Three gear wheels in a robot's elbow sit in line and ride on each other's bearings. Please design the middle one. It drives a Ø30 shaft that runs forward from it. That shaft is bored Ø18, since the Ø16 shaft of the wheel behind runs forward through both.

Axial sizes are from the rear face of its rear bearing. That bearing, 25 × 37 × 7, sits at 0 to 7; its inner ring is on the wheel behind. The front bearing, 45 × 58 × 7, sits at 29 to 36, with its outer ring in the wheel ahead. The wheel behind ends its teeth at −2; the wheel ahead begins at 29. The pinion has 37 teeth, module 2, spans 8 to 26, and its axis is 90 mm away. The shaft starts at 14, with an 8 × 5 × 20 key at 17 to 37.

Torque peaks at 41 N m, both ways, up to 2,800 rpm, in grease. The shaft has no other endwise hold. No pressing force may cross a bearing's balls. We can't grind teeth. 1,500 a year.

Centre distance and pinion leave 53 teeth. The wheel is turned and hobbed in 16MnCr5, case-hardened, and ground only on its seats. Teeth 16 mm wide lie at 9 to 25, inside the pinion's width. The tooth force is only 41 / 0.053 = 770 N.

The hubs follow the bearings. Behind, a Ø60 hub holds the rear bearing's outer ring, with a Ø34 shoulder that touches that ring alone. In front, a Ø45 journal takes the other inner ring. Both rings of each bearing turn under load, so all seats are tight.

Between teeth and front bearing I leave 4 mm. A split ring fits in there and pushes the bearing's outer ring into the next wheel, so no pressing force crosses the balls.

The bore is 0.03 mm under the shaft: this press fit holds it endways, while the key carries the torque.

The model, in CadQuery:

```python
"""Bend wheel. z runs forward, and the rear face of the rear bearing, from which the brief measures, is at z = 227."""

import math
import cadquery as cq

TIGHT = 0.02  # on a pressed seat


def polar(r, angle):
    return r * math.cos(math.radians(angle)), r * math.sin(math.radians(angle))


class Gear:
    def __init__(self, module, teeth):
        self.module, self.teeth = module, teeth

    @property
    def r(self):
        return self.module * self.teeth / 2

    @property
    def tip(self):
        return self.r + self.module

    @property
    def root(self):
        return self.r - 1.25 * self.module


class Key:
    """DIN 6885 feather key with round ends: width, height, length, and its depth in the shaft."""

    def __init__(self, w, h, length, sunk):
        self.w, self.h, self.length, self.sunk = w, h, length, sunk

    def reach(self, d):
        return d / 2 - self.sunk + self.h + 0.3


class Bearing:
    def __init__(self, name, d, outside, w):
        self.name, self.d, self.outside, self.w = name, d, outside, w

    @property
    def journal(self):
        """k5."""
        return self.d + TIGHT / 2

    @property
    def housing(self):
        """M6."""
        return self.outside - TIGHT / 2


WHEEL_BEARING = Bearing("sealed ball bearing 6805-2RS C3", 25, 37, 7)
HUB_BEARING = Bearing("sealed ball bearing 6809-2RS C3", 45, 58, 7)
BACKLASH = 0.1
WRIST_WHEEL = Gear(2, 53)
TUBE_KEY = Key(8, 5, 20, 3)
MESH_W = 16
SHAFT_D = 30


def half_gap(gear, r):
    """Half the angle of a tooth gap at radius r, in degrees; 20 degree involute."""
    involute = lambda a: math.tan(a) - a
    base = gear.r * math.cos(math.radians(20))
    return math.degrees(math.pi / 2 / gear.teeth + BACKLASH * gear.module / 4 / gear.r - involute(math.radians(20)) + involute(math.acos(min(base / r, 1))))


def cut_teeth(blank, gear, z0, z1):
    """Hobbed teeth; one stands on +x."""
    radii = (gear.r - 0.9 * gear.module, gear.r, gear.tip + 0.3)
    foot = half_gap(gear, radii[0]) - math.degrees(0.12 * gear.module / gear.root)
    right, left = [[polar(r, side * half_gap(gear, r)) for r in radii] for side in (-1, 1)]
    gap = (
        cq.Workplane("XY", origin=(0, 0, z0))
        .moveTo(*polar(gear.root, -foot))
        .lineTo(*right[0])
        .threePointArc(right[1], right[2])
        .lineTo(gear.tip + 2, 0)
        .lineTo(*left[2])
        .threePointArc(left[1], left[0])
        .lineTo(*polar(gear.root, foot))
        .close()
        .extrude(z1 - z0)
        .val()
    )
    gaps = [gap.rotate((0, 0, 0), (0, 0, 1), 360 * (k + 0.5) / gear.teeth) for k in range(gear.teeth)]
    return blank.cut(cq.Compound.makeCompound(gaps))


B_X, R_X = 236, 267
HUB_BEARING_X = R_X - 4 - HUB_BEARING.w
WHEEL_BORE = SHAFT_D - 1.5 * TIGHT  # this press fit holds the h6 shaft lengthwise

# The turned blank (r, z), with a chamfer on each square outer corner
size = 0.5
rear, front = B_X - 9, B_X + 27
tip, journal = WRIST_WHEEL.tip, HUB_BEARING.journal / 2
housing, bore = WHEEL_BEARING.housing / 2, WHEEL_BORE / 2
profile = [
    (30 - size, rear), (30, rear + size),
    (30, B_X),
    (tip - size, B_X), (tip, B_X + size),
    (tip, B_X + MESH_W - size), (tip - size, B_X + MESH_W),
    (24.25, B_X + MESH_W),
    (24.25, HUB_BEARING_X - size), (24.25 - size, HUB_BEARING_X),
    (journal, HUB_BEARING_X),
    (journal, front - size), (journal - size, front),
    (bore + size, front), (bore, front - size),
    (bore, B_X + 5 + size), (bore + size, B_X + 5),
    (17, B_X + 5),
    (17, B_X - 2 + size), (17 + size, B_X - 2),
    (housing, B_X - 2),
    (housing, rear + size), (housing + size, rear),
]
wheel = cq.Workplane("XZ").polyline(profile).close().revolve(360, (0, 0, 0), (0, 1, 0))

wheel = cut_teeth(wheel, WRIST_WHEEL, B_X, B_X + MESH_W)

keyway = cq.Workplane("XY", origin=(0, 0, B_X + 5)).box(
    TUBE_KEY.reach(SHAFT_D), TUBE_KEY.w, front - B_X - 5, centered=(False, True, False)
)

result = wheel.cut(keyway)
```
